Two belt motors on a robot's forearm must slide to tension their belts, and this part is what each motor bolts to. It lies under a 16 mm aluminium plate, in a pocket 149 wide, 155 long and 10.5 deep with corners of 15.5 radius, and must travel 3 mm either way along the length.

Datum is the motor axis. Four M10 motor screws come through slots in the plate on a 165 circle, at 45° to the travel, and clamp with 20 kN each. The motor goes in with its pulley already on, 100.5 across, which must pass through. Two M5 jack screws come through the plate's end, 24 to either side of the axis and 5.5 above the plate's underside. Together they pull 1,200 N along the travel. Oil mist and dust are possible. 2,000 a year.

Slots in the plate cannot hold threads, so the threads move with the motor in this frame. Steel suits them: 20 kN on an M10 thread engaged over 10 mm is about 20,000 / (π × 10 × 10 × 0.75) = 85 MPa. Mild steel S235 is laser-cut, drilled and tapped in a jig, then zinc-plated against rust.

- The outline is 148 mm square with 15 mm corners. That leaves 0.5 mm at each side and 3.5 mm at each end of the pocket, enough for the 3 mm travel.
- At 10 mm thick it lies 0.5 mm inside the pocket's mouth, so it does not hold the plate off its joint. Hot-rolled plate can run more than 0.5 mm over its nominal 10 mm, so the stock is gauged before cutting and none over 10.4 mm is used.
- The 110 mm bore clears the pulley by 4.75 mm all round.
- The two M5 threads enter one edge at mid-thickness, 12 mm deep. Each screw carries 600 N, or 42 MPa over its stress area.

CAD program (build123d, mm):

```python
"""Tensioning frame. It takes a belt motor's four screws; the pulley goes in through its bore.

The motor axis is x = y = 0. z = 0 is the frame's underside, 0.5 above the plate's. The jack screws pull toward +y."""

import math
from typing import NamedTuple
from build123d import *

PITCH = {3: 0.5, 5: 0.8, 6: 1, 8: 1.25, 10: 1.5, 12: 1.75, 16: 2, 20: 2.5, 24: 3}


class Motor(NamedTuple):
    """A servo motor."""
    name: str
    rating: str
    kg: int
    side: float
    length: float
    spigot: float
    circle: float
    thread: int
    shaft: float
    shaft_length: float
    key: float
    stator: float
    rotor: float


SMALL = Motor("Wrist motor", "2.5 kW 12 N m, peak 36 N m, 4500 rpm, with resolver and 24 V brake 18 N m", 14, 155, 210, 130, 165, 10, 24, 50, 8, 120, 70)  # IEC 60072 flange 165
FRAME_SIDE = 148
FRAME_CORNER = 15
FRAME_BORE = 110
FRAME_T = 10
JACK_THREAD = 5
JACK_APART = 48
X = Vector(1, 0, 0)
Y = Vector(0, 1, 0)


def facing(origin, normal, across=None):
    """A work plane that looks along normal."""
    return Plane(origin, x_dir=across or (Y if abs(normal.X) > 0.99 else X), z_dir=normal)


def polar(r, angle):
    return r * math.cos(math.radians(angle)), r * math.sin(math.radians(angle))


def circle_of(d, count, first=None):
    return [polar(d / 2, (180 / count if first is None else first) + 360 * k / count) for k in range(count)]


def half_section(points, plane=Plane.XY):
    """A sketch to revolve about the plane's normal: (diameter, height) or (diameter, height, corner radius)."""
    with BuildSketch() as sketch:
        with BuildLine():
            Polyline([(p[0] / 2, p[1]) for p in points], close=True)
        make_face()
        for p in points:
            if len(p) > 2:
                fillet(sketch.vertices().sort_by_distance((p[0] / 2, p[1], 0))[0], p[2])
    return Plane(plane.origin, x_dir=plane.x_dir, z_dir=-plane.y_dir) * sketch.face()


def spun(plane, points):
    return Solid.revolve(half_section(points, plane), 360, Axis(plane.origin, plane.z_dir))


class Holes(NamedTuple):
    """Holes that enter a face. kind: drill, ream or tap; a tapped hole has its thread as d."""
    face: Plane
    spots: list
    d: float
    depth: float
    kind: str = "drill"
    through: bool = True

    @property
    def core(self):
        return {"drill": self.d, "ream": self.d - 0.2, "tap": round(self.d - PITCH.get(self.d, 0) + 0.01, 1)}[self.kind]

    @property
    def core_depth(self):
        return self.depth + (0 if self.through else 2 * PITCH[self.d] if self.kind == "tap" else 0)

    @property
    def mouths(self):
        return [Plane(self.face.from_local_coords(spot), x_dir=self.face.x_dir, z_dir=self.face.z_dir) for spot in self.spots]


def tapped(face, spots, thread, depth, through=False):
    return Holes(face, spots, thread, depth, "tap", through)


def drill(*sets):
    tools = []
    for h in sets:
        lead = 0.4 * (h.kind == "ream")
        tip = [(0, -h.depth)] if h.through else [(h.core, -h.depth), (h.core, -h.core_depth), (0, -h.core_depth - 0.3 * h.core)]
        profile = [(0, 0), (h.d + 2 * lead, 0), (h.d, -lead), (h.d, -h.depth), *tip]
        hole = spun(Plane.XY, list(dict.fromkeys(profile)))
        tools += [hole.moved(mouth.location) for mouth in h.mouths]
    add(tools, mode=Mode.SUBTRACT)


MOTOR_SCREWS = circle_of(SMALL.circle, 4)
JACKS = [(-JACK_APART / 2, 0), (JACK_APART / 2, 0)]
FRAME_HOLES = [tapped(Plane.XY.offset(FRAME_T), MOTOR_SCREWS, SMALL.thread, FRAME_T, True), tapped(facing((0, FRAME_SIDE / 2, FRAME_T / 2), Y), JACKS, JACK_THREAD, 12)]

with BuildPart() as frame:
    with BuildSketch():
        RectangleRounded(FRAME_SIDE, FRAME_SIDE, FRAME_CORNER)
        Circle(FRAME_BORE / 2, mode=Mode.SUBTRACT)
    extrude(amount=FRAME_T)
    drill(*FRAME_HOLES)

result = frame.part
```
